A long cover keeps dust and glue off the rails on the front of a robot's bridge beam, while a saddle runs beneath it over most of its length. Distances are from the beam's middle, heights from its bed plane. The beam is 742 mm long and 96 mm wide, with end caps that reach height 33. Four posts with M4 threads end at height 31, at ±365 along and ±25 across; nothing can stand between them. The saddle's centre, 64 mm wide, reaches height 29; its wings reach 24; its cheeks rise from ±54 outward, and what they carry passes at 35. A wiping hand presses with about 10 N. The shop needs 300 a year.

The span of 730 mm between posts decides this part. A flat 2 mm sheet, 96 mm wide, has a stiffness of only 64 mm⁴, and 10 N at mid-span would bend it 18 mm, into the saddle. So I extrude it in 6063-T6 with a rib along each edge, 13 mm wide and 6 mm deep, which raises that to 1,900 mm⁴. The same 10 N then bends it 0.6 mm.

The ribs fit the saddle's shape: they start 35 mm from the middle, 3 mm outside its centre ridge, and end at height 25, 1 mm above its wings. That 1 mm is the limit, and a push above about 16 N makes the cover rub.

The top lies at 33, level with the caps and 2 mm under what passes. It is sawn 741 mm long, drilled with four 4.5 mm holes at ±365 and powder coated. The caps stand just 742 mm apart, and the coat on both ends adds about 0.15 mm, so a cover as long as the beam would jam or hold a cap off it. At 741 mm, about 0.4 mm is left at each end.

The part in FreeCAD (millimetres):

```python
"""X cover."""

import FreeCAD as App
import Part
from FreeCAD import Vector

CLEAR = {3: 3.4, 4: 4.5, 5: 5.5, 6: 6.6, 8: 9.0}
SHEET_PLAY = 0.5  # beside a coated sheet
BASE_X = 341
UNIT_H = 33
COVER_T, COVER_LIP, COVER_RIB_Y = 2, 25, 35
COLUMN_W = 30
BEAM_X = BASE_X + COLUMN_W
BEAM_H = 96
POST_X, POST_Y = 365, 25


def corners(x, y):
    return [(a * x, b * y) for a in (-1, 1) for b in (-1, 1)]


def both(half):
    """A whole outline from its right half."""
    return [*half, *((-a, b) for a, b in reversed(half))]


def cover_section(width):
    edge, under = width / 2, UNIT_H - COVER_T
    return both([(COVER_RIB_Y, under), (COVER_RIB_Y, COVER_LIP), (edge, COVER_LIP), (edge, UNIT_H - 0.5), (edge - 0.5, UNIT_H)])


start, end = SHEET_PLAY - BEAM_X, BEAM_X - SHEET_PLAY  # it goes in between the end caps
points = [Vector(start, y, z) for y, z in cover_section(BEAM_H)]
cover = Part.Face(Part.makePolygon(points + points[:1])).extrude(Vector(end - start, 0, 0))

holes = [Part.makeCylinder(CLEAR[4] / 2, COVER_T, Vector(x, y, UNIT_H - COVER_T)) for x, y in corners(POST_X, POST_Y)]
cover = cover.cut(Part.makeCompound(holes))

result = cover
Part.show(result)
```
